Please design the head of a toy kangaroo that pupils build from a kit. It carries no working load, but it makes the toy a kangaroo at first sight, and it takes the knock when the toy falls on its face.

Measure from the underside of the body plate, at the middle of its front edge. The plate is 3 mm thick and 16 mm wide there. An angle bracket stands on it with its front face flush with the plate's edge. The bracket is 7 mm wide at its foot and 6.6 mm at its top, reaches from 3 to 13.5 mm up, and has a pilot for one 2 mm tapping screw at 10.5 mm. The screw's head is 3.8 mm across. The head must not turn on that single screw.

Stay within 40 mm above the datum and 15 mm in front of the edge. Indoor use; 30,000 a year.

One screw holds the head, so something else must stop it turning. A U-shaped rib on the back, 1 mm high, fits round the bracket with 0.1 to 0.3 mm of room on each side, as the bracket narrows upward.

The head is a 3 mm plate injection moulded in ABS, which is tough enough for falls. At 30,000 a year a mould is justified, and it gives the face in one shot. The ears rise to about 28 mm and span about 21 mm, which makes the outline read from a distance. Thin panels, 0.9 mm deep on both faces, mark the ears and leave 1.2 mm between them. Below the brow the plate leans 11 degrees forward to a rounded muzzle, with raised eyes and a 6 mm nose. With the nose it stands about 9 mm in front of the plate.

The screw hole is 2.2 mm with a 4.2 mm counterbore, 1 mm deep, so the screw's head sits partly sunk. Side walls have 1 degree of draft.

CAD program (FreeCAD, mm):

```python
"""Head."""

import FreeCAD as App
import Part
from FreeCAD import Vector
from math import cos, radians, sin, sqrt, tan

LEFT, RIGHT = -1, 1
SIDES = (LEFT, RIGHT)
DRAFT = 1
THICK = 3  # of the head, and of the body plate behind it
EDGE_R = 0.5
FLOAT = 0.2  # play of the rib round the bracket before draft, half on each side
CLEAR_2 = 2.2
SINK_2 = 4.2
HEAD_SINK = 1  # depth of the counterbore for the screw's head
RIB = 1.2
BRACKET_WIDE = 7
BRACKET_LEG = 10.5
BRACKET_HOLE = 7.5
GUIDE_HIGH, GUIDE_END = 1, 1  # height of the rib that keeps the head from turning, and width of its cross piece above the bracket
EAR_NOTCH, EAR_INNER, EAR_TIP, EAR_OUTER = Vector(0, 14.5), Vector(3, 22), Vector(9.2, 29.6), Vector(10.3, 20)
EAR_TIP_R, NECK, BROW = 1.8, Vector(7.2, 10), (6.8, 1.5)
EAR_PANEL, EAR_PANEL_DEEP = ((2.3, 15.5), (4.4, 20.6), (7.8, 24.6), (8.7, 19.4), (7.6, 13.8)), 0.9
MUZZLE_W, MUZZLE_R, MUZZLE_BEND = -21.5, 4.6, 11
EYE, EYE_D, EYE_HIGH, NOSE_D, NOSE_HIGH = (2.8, -2), 2.6, 1, 6, 1.3
NECK_R, MUZZLE_CORNER_R = 12, 3


def slope(high, angle=DRAFT):
    return abs(high) * tan(radians(angle))


def outline(corners, z):
    """A polygon through (x, y) or (x, y, corner radius), at height z."""
    runs = []
    for i, corner in enumerate(corners):
        point = Vector(corner[0], corner[1], z)
        if len(corner) == 2:
            runs.append([point])
            continue
        r = corner[2]
        before, after = corners[i - 1], corners[(i + 1) % len(corners)]
        a = (Vector(before[0], before[1], z) - point).normalize()
        b = (Vector(after[0], after[1], z) - point).normalize()
        half = a.getAngle(b) / 2
        middle = point + (a + b).normalize() * (r / sin(half) - r)
        runs.append([point + a * (r / tan(half)), middle, point + b * (r / tan(half))])
    edges = []
    for i, run in enumerate(runs):
        if len(run) == 3:
            edges.append(Part.Arc(*run).toShape())
        edges.append(Part.LineSegment(run[-1], runs[(i + 1) % len(runs)][0]).toShape())
    return Part.Wire(edges)


def both_sides(half):
    """Completes an outline that is symmetric about the y axis."""
    return [*half, *((-x, y, *r) for x, y, *r in reversed(half))]


GUIDE_IN = BRACKET_WIDE / 2 + FLOAT / 2


def bracket_frame(start, inset, z):
    """The U-shaped rib round a leg of the head's bracket, which runs along y from its corner."""
    end, out = THICK + BRACKET_LEG + FLOAT / 2, GUIDE_IN + RIB - inset
    inner, low = GUIDE_IN + inset, THICK + start + inset
    return outline(both_sides([
        (inner, end + inset), (inner, low), (out, low),
        (out, end + GUIDE_END - inset, EDGE_R - inset),
    ]), z)


def head_back():
    """The back of the head as (height above the datum, forward): upright behind the brow, leaning forward below it."""
    low, high = MUZZLE_W - 8 * MUZZLE_R, 2 * EAR_TIP.y
    return [(low, slope(BROW[1] - low, MUZZLE_BEND)), (BROW[1], 0), (high, 0)]


def nearest(foot, along, reach, corner):
    """Of the two points at reach from foot, the one nearer the corner."""
    return min((foot + along * reach, foot - along * reach), key=corner.distanceToPoint)


def between_circles(c1, r1, c2, r2, corner):
    """Where two circles cross, near the corner."""
    across = c2 - c1
    apart = across.Length
    across.normalize()
    a = (r1**2 - r2**2 + apart**2) / (2 * apart)
    return nearest(c1 + across * a, Vector(-across.y, across.x), sqrt(r1**2 - a**2), corner)


def beside_line(point, along, centre, r, corner):
    """Where a line crosses a circle, near the corner."""
    foot = point + along * (centre - point).dot(along)
    return nearest(foot, along, sqrt(r**2 - (foot - centre).Length ** 2), corner)


def flip(v):
    return Vector(-v.x, v.y)


def head_outline(inset, z):
    """The rounded outline of the head, moved inward by inset, at height z."""
    inner = Part.Circle(EAR_NOTCH, EAR_INNER, EAR_TIP)
    outer = Part.Circle(EAR_TIP, EAR_OUTER, NECK)
    ci, ri, co, ro = inner.Center, inner.Radius, outer.Center, outer.Radius
    muzzle, jaw = Vector(0, MUZZLE_W), Vector(MUZZLE_R, MUZZLE_W)
    along = (jaw - NECK).normalize()
    side = Vector(-along.y, along.x)  # outward from the cheek

    # centres of the rounded corners
    notch = between_circles(ci, ri + EDGE_R, flip(ci), ri + EDGE_R, EAR_NOTCH)
    tip = between_circles(ci, ri - EAR_TIP_R, co, ro - EAR_TIP_R, EAR_TIP)
    neck = beside_line(NECK + side * NECK_R, along, co, ro + NECK_R, NECK)
    corner = beside_line(NECK + side * MUZZLE_CORNER_R, along, muzzle, MUZZLE_R + MUZZLE_CORNER_R, jaw)

    # outward directions where the arcs meet
    n_notch = (notch - ci).normalize()
    n_inner = (tip - ci).normalize()
    n_outer = (tip - co).normalize()
    n_neck = (neck - co).normalize()
    n_muzzle = (corner - muzzle).normalize()

    # centre, radius (negative where hollow), outward directions at start and end
    half = [
        (ci, ri, n_notch, n_inner),
        (tip, EAR_TIP_R, n_inner, n_outer),
        (co, ro, n_outer, n_neck),
        (neck, -NECK_R, n_neck, side),
        (corner, -MUZZLE_CORNER_R, side, n_muzzle),
    ]
    bends = [
        (notch, -EDGE_R, flip(n_notch), n_notch),
        *half,
        (muzzle, MUZZLE_R, n_muzzle, flip(n_muzzle)),
        *((flip(c), r, flip(b), flip(a)) for c, r, a, b in reversed(half)),
    ]
    arcs = []
    for c, r, a, b in bends:
        base = Vector(c.x, c.y, z)
        arcs.append([base + n * (r - inset) for n in (a, (a + b).normalize(), b)])
    edges = []
    for i, arc in enumerate(arcs):
        edges.append(Part.Arc(*arc).toShape())
        following = arcs[(i + 1) % len(arcs)][0]
        if arc[-1].distanceToPoint(following) > 1e-4:
            edges.append(Part.LineSegment(arc[-1], following).toShape())
    return Part.Wire(edges)


def make_head():
    """x across, y up, z forward from the back."""
    screw = (0, THICK + BRACKET_HOLE)
    back = head_back()
    face_plane = App.Placement(Vector(0, BROW[1], THICK), App.Rotation(Vector(1, 0, 0), -MUZZLE_BEND))

    high = 3 * THICK
    head = Part.makeLoft([head_outline(0, 0), head_outline(slope(high), high)], True, True)
    wide = 2 * EAR_OUTER.x
    section = [Vector(-wide, w, z) for w, z in [*back, *((w, z + THICK) for w, z in reversed(back))]]
    band = Part.Face(Part.makePolygon([*section, section[0]])).extrude(Vector(2 * wide, 0, 0))
    head = head.common(band)

    # round the front's rim, but not the bend at the brow
    front = [f for f in head.Faces if f.normalAt(0, 0).z > 0.9]
    rim = [e for f in front for e in f.Edges if abs(e.CenterOfMass.y - BROW[1]) > 0.01]
    head = head.makeFillet(EDGE_R, rim)

    # thin panels in the ears
    panels = []
    for z, way in ((0, 1), (THICK, -1)):
        p = [Vector(x, y, z) for x, y in EAR_PANEL]
        wire = Part.Wire([
            Part.Arc(*p[:3]).toShape(),
            Part.Arc(*p[2:]).toShape(),
            Part.LineSegment(p[-1], p[0]).toShape(),
        ])
        panel = Part.Face(wire).extrude(Vector(0, 0, way * EAR_PANEL_DEEP))
        panels += [panel, panel.mirror(Vector(0, 0, 0), Vector(1, 0, 0))]
    head = head.cut(panels)

    # eyes and nose
    bosses = []
    for places, d, high in (([(side * EYE[0], EYE[1]) for side in SIDES], EYE_D, EYE_HIGH), ([(0, MUZZLE_W)], NOSE_D, NOSE_HIGH)):
        boss = Part.makeCone(d / 2, d / 2 - slope(high, 20), high)
        boss = boss.makeFillet(0.7 * high, [e for e in boss.Edges if e.BoundBox.ZMin > high / 2])
        for x, w in places:
            spot = App.Placement(Vector(x, (w - BROW[1]) / cos(radians(MUZZLE_BEND)), 0), App.Rotation())
            bosses.append(boss.transformed((face_plane * spot).toMatrix()))

    guide = Part.makeLoft([bracket_frame(2, 0, 0), bracket_frame(2, slope(GUIDE_HIGH), -GUIDE_HIGH)], True, True)
    head = head.fuse([*bosses, guide]).removeSplitter()

    hole = Part.makeCylinder(CLEAR_2 / 2, THICK, Vector(*screw, 0))
    sink = Part.makeCylinder(SINK_2 / 2, HEAD_SINK, Vector(*screw, THICK - HEAD_SINK))
    return head.cut([hole, sink]).removeSplitter()


result = make_head()
Part.show(result)
```
